Single 0.2 ml tubes tilt easily in a thermal cycler's shallow wells. This loose part stands over the sample block and steadies them. Users lift it off by hand for skirted plates and for cleaning.

Datum: the block's axis, Z = 0 at the wells' rim.

- **Tubes:** 12 x 8 at 9 mm pitch, 6 mm across just above the rim, put in from above singly or in strips.
- **Block:** the wells' field, 107 x 74 mm, stands on a flange of 114 x 82 mm whose top is at Z -11.5. The part rests on that flange and must centre itself.
- **Moat round the block:** 140 x 101 mm.
- **Heated lid plate:** without tubes it comes down to Z 2.5 with the lid latched. A push on the lid can tip it further, to Z 0.3 over the part's front edge. Its skirt, 131 x 94 mm inside, reaches Z -3.5.

The lid presses on the caps, so the part carries only its own weight and the touch of fingers, and without tubes a hand's push on the lid. The block reaches 99 °C and the lid plate 105 °C; cleaning is with 70% ethanol. Quantity: 3,000 a year.

It is a thin cap over the block, with 96 holes, close to surfaces at 99 and 105 °C. I mould it in PPS-GF40, which keeps its shape at that heat and stands ethanol.

The top is 1.7 mm thick and lies from Z 0.3 to Z 2. It clears the wells' rim below and the lid plate above, by 0.5 mm at the plate's lowest with the lid latched. A push on the lid can bring the plate down on the front edge, where the wall takes it: 100 N on about 100 x 1.7 mm is only 0.6 MPa. The holes are 6.4 mm, which leaves 0.2 mm round a 6 mm tube: enough to drop in, too little to lean far. A 0.5 mm countersink leads each tube in.

The walls stand on the block's flange. Across the rows they pass the field with 0.3 mm at the foot, so they centre the tray themselves. Lengthwise there is 1.8 mm at each end, so a small rib inside each end wall takes up all but about 0.15 mm.

The upper part is 114 x 78 mm and fits inside the lid's skirt. The foot is 121.5 x 80 mm and 4 mm high. Walls have 1 degree of draft.

A solid foot would be 5.45 mm thick at its ends, beside walls of 1.7 mm, and would sink and warp there. So each end has a groove from below, 2 mm wide and 2.3 mm deep, which follows the outside of the wall into the corners. That leaves about 1.7 mm all round it.

When a run ends the part can be nearly as hot as the block, 99 °C, and would burn bare fingers; nothing on it can warn of that, as its top has only about 3.5 mm beside the holes. So I ask the housing's designer for a hot-surface mark, 12 mm high, beside the moat, and the instructions must have users switch off the lid's heating, open the lid and then keep the block below 40 °C for ten minutes before they lift the part or wipe it with ethanol. Under a shut lid the plate, at up to 105 °C, would keep the part hot.

The part in CadQuery (millimetres):

```python
"""Tube tray. It stands loose on the block's flange and steadies single tubes. It is lifted off for skirted plates and for cleaning.

Z = 0 is its foot, 11.5 mm below the wells' rim. BLOCK_TOP, BLOCK_Z, CAP_TOP, STEP_TOP and TRAY_Z are heights above the bench."""

import cadquery as cq

SIDES = (-1, 1)


def pairs(x, *others):
    """Places left and right of the middle."""
    return [(s * x, other) for other in others for s in SIDES]


DRAFT = 1
BLOCK_TOP = 190
BLOCK_H = 13
PITCH, COLUMNS, ROWS = 9, 12, 8
FIELD = (107, 74)
FLANGE_T = 1.5
BLOCK_Z = BLOCK_TOP - BLOCK_H
CAP, CAP_TOP, CAP_T, CAP_HOLE, LEAD_IN = (114, 78), 192, 1.7, 6.4, 0.5
STEP = (121.5, 80)
STEP_TOP = 182.5


def slab(length, width, h, r, draft=0):
    """A block with its root on z = 0."""
    outline = cq.Sketch().rect(length, width).vertices().fillet(r).reset()
    return cq.Workplane("XY").placeSketch(outline).extrude(h, taper=draft)


def grown(size, by):
    return size[0] + 2 * by, size[1] + 2 * by


TRAY_Z = BLOCK_Z + FLANGE_T

h = CAP_TOP - TRAY_Z
tray = (
    slab(*STEP, STEP_TOP - TRAY_Z, 2, DRAFT)
    .union(slab(*CAP, h, 6, DRAFT))
    .faces(">Z")
    .edges()
    .fillet(0.8)
    .cut(slab(*grown(CAP, -CAP_T), h - CAP_T, 4, DRAFT))
)

ribs = (
    cq.Workplane("XY")
    .pushPoints(pairs(FIELD[0] / 2 + 1.35, 0))
    .rect(2.5, 1.5)
    .extrude(h - CAP_T, taper=0.5)
    .mirror("XY")
    .translate((0, 0, h - CAP_T))
)
tray = tray.union(ribs)  # these centre it on the block

grooves = slab(*grown(STEP, -CAP_T), STEP_TOP - TRAY_Z - CAP_T, 0.5, DRAFT).cut(slab(*CAP, h, 6, -DRAFT))
tray = tray.cut(grooves)  # these core the foot's ends from below

result = (
    tray.faces(">Z")
    .workplane(origin=(0, 0, h))
    .rarray(PITCH, PITCH, COLUMNS, ROWS)
    .cskHole(CAP_HOLE, CAP_HOLE + 2 * LEAD_IN, 90)
)
```
